- Lower half of a closed battery pack for a toy aircraft. Users handle the pack but must never reach the cell.
- Datum: ground z = 0, y to the tail, x = 0 on the centre line.
- Upper half: meets it at z 21 and is joined for good. It has four pins, 1.4 mm thick and 2 mm long, at x ±9.3, y −18.5 and x ±7, y 38.5. Its ABS rim carries weld ridges, 0.5 mm wide and 0.25 mm high.
- Cell: soft pouch, 25 × 42 × 7.5 mm, 14 g, from y −15 to 27. Double-sided tape holds it to the case's floor.
- Plug: body 7.4 × 4 × 5 mm, centre z 21.5, behind the front wall. Its 5.4 × 3 mm nose points forward through that wall.
- Bay: side rails 27.8 mm apart, floor rails at z 16.2, battery socket's mouth at y −24.3.
- Behind y 34.5 the piece continues the aircraft's tail, to y 45.6.
- A finger under the tail pulls it out. The pack must bear a 90 N pull.
- 50,000 a year.

A pouch cell is soft, so a full 1 mm wall surrounds it. The case is injection moulded in ABS, which welds well by ultrasound; that closes the pack for good. Its broad flat floor gives the welding horn a seat.

The box is 27.4 mm wide at the floor, which leaves 0.2 mm to each side rail and 25.4 mm inside for the 25 mm cell. Front corners of 2 mm radius and lower edges of 1.7 mm lead it into the bay.

Four bosses with 1.6 mm holes, 3 mm deep, take the pins and line up the halves before welding. Ribs behind the front wall seat the plug and take its push, and a notch lets its nose through.

The rear end widens into the shape of the tail. Three ribs across its underside, 14 mm long and 0.5 mm proud, stop the finger from slipping.

CAD program (build123d, mm):

```python
"""Battery case."""

import math
from functools import cache
from build123d import *

SEAM = 21  # the pack's two halves meet here
WALL = 1
RIB = 0.9  # the least that fills
DRAFT = 0.6
GAP = 0.1
ROOF_ROWS = [
    (-45, 12.9, [(0, 27.6), (4.4, 27.3), (8.2, 26.4), (10.9, 25.1), (12.4, 23.3)]),
    (-35, 16.4, [(0, 34.2), (5, 33.6), (9.2, 32), (12.8, 29.6), (15.4, 25.9)]),
    (-25, 18.4, [(0, 39.5), (5.3, 38.6), (9.2, 36.4), (13.2, 33.1), (16.9, 28.2)]),
    (-15, 19.5, [(0, 43.8), (5.5, 42.9), (9.1, 40), (12.7, 35.2), (17.4, 29.6)]),
    (-5, 19.8, [(0, 45.8), (5.7, 44.9), (9.4, 41.8), (12.5, 36), (17.6, 30.1)]),
    (5, 19.8, [(0, 44.9), (5.6, 44), (9.3, 41), (12.7, 35.7), (17.6, 29.9)]),
    (15, 19.2, [(0, 41.9), (5.4, 41), (9.1, 38.7), (12.8, 34.6), (17.2, 29.3)]),
    (25, 17.9, [(0, 37.8), (5.2, 37.2), (9.1, 35.7), (12.8, 32.9), (16.4, 28)]),
    (35, 16.2, [(0, 34.2), (5, 33.8), (9, 32.7), (12.6, 30.7), (15.2, 26.5)]),
    (45, 13.9, [(0, 31), (4.5, 30.7), (8.1, 29.9), (11.1, 28.3), (13.2, 25.1)]),
    (55, 11.3, [(0, 28), (3.8, 27.8), (6.7, 27.2), (9.1, 26), (10.7, 23.8)])]
KEEL_Z = (10.9, 10.4, 10.1, 10, 10, 10, 10.2, 10.8, 12, 13.8, 16)  # under each row
BELLY_FORM = [(0, 1), (0.33, 0.99), (0.62, 0.94), (0.84, 0.77), (0.96, 0.42)]  # shares of half width and depth
BONNET_ROWS = [(-48, 22.8), (-42, 27.3), (-36, 30.8), (-30, 33.5), (-24, 35.5), (-18, 36.9), (-12, 38), (-6, 38.9), (0, 39.5)]
BONNET_R = 45
STEP_AT, STEP_LEAN = (0, -9, 37.7), 13
NOSE_Y, TAIL_Y = -44.4, 45.6
NOSE_EDGE_R, STEP_EDGE_R = 1.2, 0.5
TAIL_SEAM_Y = 34.5
TAIL_STEP_Y = 31.6
TAIL_STEP_HALF = 10
TAIL_EDGE_R = 2.4
PACK_HALF, PACK_FRONT_Y, PACK_Z, PACK_WALL, PACK_EDGE_R, PACK_CORNER_R = 13.7, -23, (16.2, 26.6), 1, 1.7, 2
PACK_PEGS = [(side * x, y) for side in (-1, 1) for x, y in ((9.3, -18.5), (7, 38.5))]
GRIP_Y, GRIP = (37, 39.5, 42), (14, 1, 0.5)  # ribs under the tail, for the finger that faces the thumb
PLUG = (7.4, 4, 5)
PLUG_NOSE = (5.4, 6, 3)
PLUG_KEY = 0.9
PLUG_Z = 21.5
PIN_PITCH = 2


def slope(angle):
    return math.tan(math.radians(angle))


def turned(profile):
    """A solid of revolution about z from points (r, z)."""
    with BuildPart() as solid:
        with BuildSketch(Plane.XZ):
            Polygon(*profile, align=None)
        revolve()
    return solid.part


def post(r, tip, root, draft=DRAFT):
    """A round boss or pin of radius r at its tip, with draft toward its root."""
    return turned([(0, tip), (r, tip), (r + abs(root - tip) * slope(draft), root), (0, root)])


def rib(x, y, tip, root, corner=0):
    """A rib over the ranges x and y at its tip, with draft toward its root."""
    grow = 2 * abs(root - tip) * slope(DRAFT)
    with BuildPart() as solid:
        with BuildSketch(Plane((sum(x) / 2, sum(y) / 2, root), x_dir=(1, 0, 0), z_dir=(0, 0, tip - root))):
            Rectangle(abs(x[1] - x[0]) + grow, abs(y[1] - y[0]) + grow)
        extrude(amount=abs(root - tip), taper=DRAFT)
        if corner:
            fillet(solid.edges().group_by(Axis.Z)[1], corner)
    return solid.part


def prism(sketch, z):
    """A sketch stood up over the range z."""
    with BuildPart() as solid:
        with BuildSketch(Plane.XY.offset(z[0])):
            add(sketch)
        extrude(amount=z[1] - z[0])
    return solid.part


def about(middle, width):
    return middle - width / 2, middle + width / 2


def arch(points, half, way):
    """A symmetric curve from rim to rim through points that run from the crown outward; way is 1 above the seam, -1 below."""
    side = [*points, (half, SEAM)]
    chain = [Vector(-x, 0, z) for x, z in side[:0:-1]] + [Vector(x, 0, z) for x, z in side]
    return Edge.make_spline(chain, [Vector(slope(3), 0, way), Vector(slope(3), 0, -way)], scale=False)


def formed(form, half, crown, way):
    return arch([(half * u, SEAM + (crown - SEAM) * v) for u, v in form], half, way)


def sections(stations, inset, way, count):
    """Points on each (y, arch), moved in by inset; a room runs a little past the seam."""
    outer = [[curve @ (k / count) + Vector(0, y, 0) for k in range(count + 1)] for y, curve in stations]
    grid = []
    for i, (_, curve) in enumerate(stations):
        before, after, row = outer[max(i - 1, 0)], outer[min(i + 1, len(outer) - 1)], []
        for k, point in enumerate(outer[i]):
            along, run = curve % (k / count), after[k] - before[k]
            inward = Vector(along.Z, 0, -along.X) * way
            point += inward * inset * math.hypot(1, run.dot(inward) / run.Y)
            row.append(point if 0 < k < count else Vector(point.X, point.Y, SEAM - way * 0.4 * bool(inset)))
        grid.append(row)
    return grid


def skinned(*grids):
    """A solid, flat at the seam, under a run of lofts through rows of points; each loft starts where the last one ends."""
    lofts = [[Edge.make_spline(list(row), parameters=list(range(len(row)))) for row in grid] for grid in grids]
    sides = [face for curves in lofts for face in Shell.make_loft([Wire([curve]) for curve in curves]).faces()]
    ends = lofts[0][0], lofts[-1][-1]
    chords = [Edge.make_line(end @ 0, end @ 1) for end in ends]
    rim = [edge for face in sides for edge in face.edges() if abs((edge @ 0.5).Z - (edge @ 0).Z) < 1e-4 and abs((edge @ 0).Z - (ends[0] @ 0).Z) < 1e-4]
    solid = Solid(Shell([*sides, Face(Wire(rim + chords)), *(Face(Wire([end, chord])) for end, chord in zip(ends, chords))]))
    return solid.fix() if solid.volume > 0 else Solid(Shell(solid.shell().wrapped.Complemented()))


def step_plane(behind=0):
    """The face of the roof step, which holds the windscreen."""
    return Plane(STEP_AT, x_dir=(1, 0, 0), z_dir=(0, -1, slope(STEP_LEAN))).offset(-behind)


def bonnet_cut(inset):
    """What is taken off the hull ahead of the roof step."""
    with BuildPart() as cut:
        for k, (y, crown) in enumerate(BONNET_ROWS):
            a, b = BONNET_ROWS[max(k - 1, 0)], BONNET_ROWS[min(k + 1, len(BONNET_ROWS) - 1)]
            top = crown - inset * math.hypot(1, (b[1] - a[1]) / (b[0] - a[0]))
            edge = top - BONNET_R + math.sqrt(BONNET_R**2 - 22**2)
            with BuildSketch(Plane.XZ.offset(-y)):
                with BuildLine():
                    ThreePointArc((-22, edge), (0, top), (22, edge))
                    Polyline((22, edge), (22, 55), (-22, 55), (-22, edge))
                make_face()
        loft()
        split(bisect_by=step_plane(2 * inset), keep=Keep.TOP)
    return cut.part


def end_faces(inset, way):
    """Nose and tail: convex in plan, and leaning in from the seam."""
    with BuildPart() as limits:
        for rise in (-1, 30):
            nose, tail = NOSE_Y + inset + rise * (0.05 if way > 0 else 0.17), TAIL_Y - inset - rise * 0.1
            with BuildSketch(Plane.XY.offset(SEAM + way * rise)):
                with BuildLine():
                    front = ThreePointArc((-25, nose + 2), (0, nose), (25, nose + 2))
                    back = ThreePointArc((-25, tail - 4), (0, tail), (25, tail - 4))
                    Line(front @ 0, back @ 0)
                    Line(front @ 1, back @ 1)
                make_face()
        loft(ruled=True)
    return limits.part


@cache
def hull(way, inset=0):
    if way > 0:
        return skinned(sections([(y, arch(points, half, 1)) for y, half, points in ROOF_ROWS], inset, 1, 26))
    return skinned(sections([(y, formed(BELLY_FORM, half, keel, -1)) for (y, half, _), keel in zip(ROOF_ROWS, KEEL_Z)], inset, -1, 20))


@cache
def fuselage(way, inset=0):
    """The body above (1) or below (-1) the seam; with inset, the room inside it."""
    with BuildPart() as body:
        add(hull(way, inset))
        if way > 0:
            add(bonnet_cut(inset), mode=Mode.SUBTRACT)
        add(end_faces(inset, way), mode=Mode.INTERSECT)
        if not inset:
            fillet(body.faces().sort_by(Axis.Y)[0].edges().filter_by(lambda edge: abs(edge.center().Z - SEAM) > GAP), NOSE_EDGE_R)
        if not inset and way > 0:
            fillet(body.faces().filter_by(step_plane())[0].edges().sort_by(Axis.Z)[-1], STEP_EDGE_R)
    return body.part


def along_nose(sketch, y):
    """A sketch of (x, z) drawn out over the range y."""
    return Plane.XZ.location * prism(sketch, (-y[1], -y[0]))


def behind_seam(way, margin=0):
    """All that lies behind the tail seam, which is stepped on the roof; it leans back a little for draft."""
    with BuildPart() as space:
        for z in (SEAM - way, SEAM + way * 17):
            shift = margin + abs(z - SEAM + way) * slope(DRAFT)
            with BuildSketch(Plane.XY.offset(z)):
                half = [(25, 60), (25, TAIL_SEAM_Y + shift), (TAIL_STEP_HALF - shift, TAIL_SEAM_Y + shift), (TAIL_STEP_HALF - shift, TAIL_STEP_Y + shift)][:4 if way > 0 else 2]
                Polygon(*half[::-1], *[(-x, y) for x, y in half], align=None)
        loft(ruled=True)
    return space.part


def tail(way, inset=0):
    """The end of the fuselage behind the seam, which belongs to the battery pack."""
    with BuildPart() as end:
        add(fuselage(way, inset))
        add(behind_seam(way, inset), mode=Mode.INTERSECT)
        rear = end.faces().sort_by(Axis.Y)[-1]
        fillet(rear.edges().sort_by(Axis.Z)[-1 if way > 0 else 0], TAIL_EDGE_R - inset)
    return end.part


def cell_box(way, inset=0):
    """Half of the box that slides into the fuselage; its round front corners lead it in."""
    tip, seam = PACK_Z[way > 0] - way * inset, SEAM - way * 0.4 * bool(inset)
    with BuildPart() as box:
        add(rib(about(0, 2 * (PACK_HALF - inset)), (PACK_FRONT_Y + 0.06 + inset, TAIL_SEAM_Y + 1.4 + inset / 2), tip, seam))
        fillet(box.edges().group_by(Axis.Z)[1].sort_by(Axis.Y)[:2], PACK_CORNER_R - inset)
        fillet(box.faces().sort_by(Axis.Z)[-1 if way > 0 else 0].edges().sort_by(Axis.Y)[:-1], PACK_EDGE_R - inset)
    return box.part


def plug_outline(grow=0):
    """The plug's nose as (x, z); its two cut corners let it into the socket one way only."""
    with BuildSketch() as outline:
        Rectangle(PLUG_NOSE[0] + 2 * grow, PLUG_NOSE[2] + 2 * grow)
        chamfer(outline.vertices().group_by(Axis.Y)[-1], PLUG_KEY + grow / 2)
    return outline.sketch


def plug_notch():
    return Pos(0, 0, PLUG_Z) * along_nose(plug_outline(0.04), about(PACK_FRONT_Y, 2.6))


def pack_half(way):
    """Tail and cell box, hollow, with the seat for the plug and four peg bosses."""
    inside, plug_back = PACK_Z[way > 0] - way * PACK_WALL / 2, PACK_FRONT_Y + WALL + PLUG[1] + GAP
    with BuildPart() as half:
        add([tail(way), cell_box(way)])
        add([tail(way, PACK_WALL + 0.05), cell_box(way, PACK_WALL)], mode=Mode.SUBTRACT)
        for side in (-1, 1):
            add(rib((side * (PIN_PITCH + 0.2), side * 6), (plug_back, plug_back + RIB), SEAM, inside))
            add(rib(about(side * (PLUG[0] / 2 - RIB), RIB), (PACK_FRONT_Y + PACK_WALL - GAP, plug_back + RIB / 2), PLUG_Z + way * (PLUG[2] / 2 + 0.02), inside))
        with BuildPart():
            add([Pos(x, y) * post(1 if way > 0 else 1.7, SEAM, SEAM + way * 14 if y > TAIL_SEAM_Y else inside) for x, y in PACK_PEGS])
            add(hull(way, PACK_WALL / 2), mode=Mode.INTERSECT)
        add(plug_notch(), mode=Mode.SUBTRACT)
    return half.part


with BuildPart() as case:
    add(pack_half(-1))
    add([Pos(x, y) * post(0.8, SEAM - 3, SEAM + 1) for x, y in PACK_PEGS], mode=Mode.SUBTRACT)
    with BuildPart():
        add([rib(about(0, GRIP[0]), about(y, GRIP[1]), 9, SEAM) for y in GRIP_Y])
        add(Pos(0, 0, -GRIP[2]) * hull(-1), mode=Mode.INTERSECT)
        add(hull(-1, PACK_WALL / 2), mode=Mode.SUBTRACT)

result = case.part
```
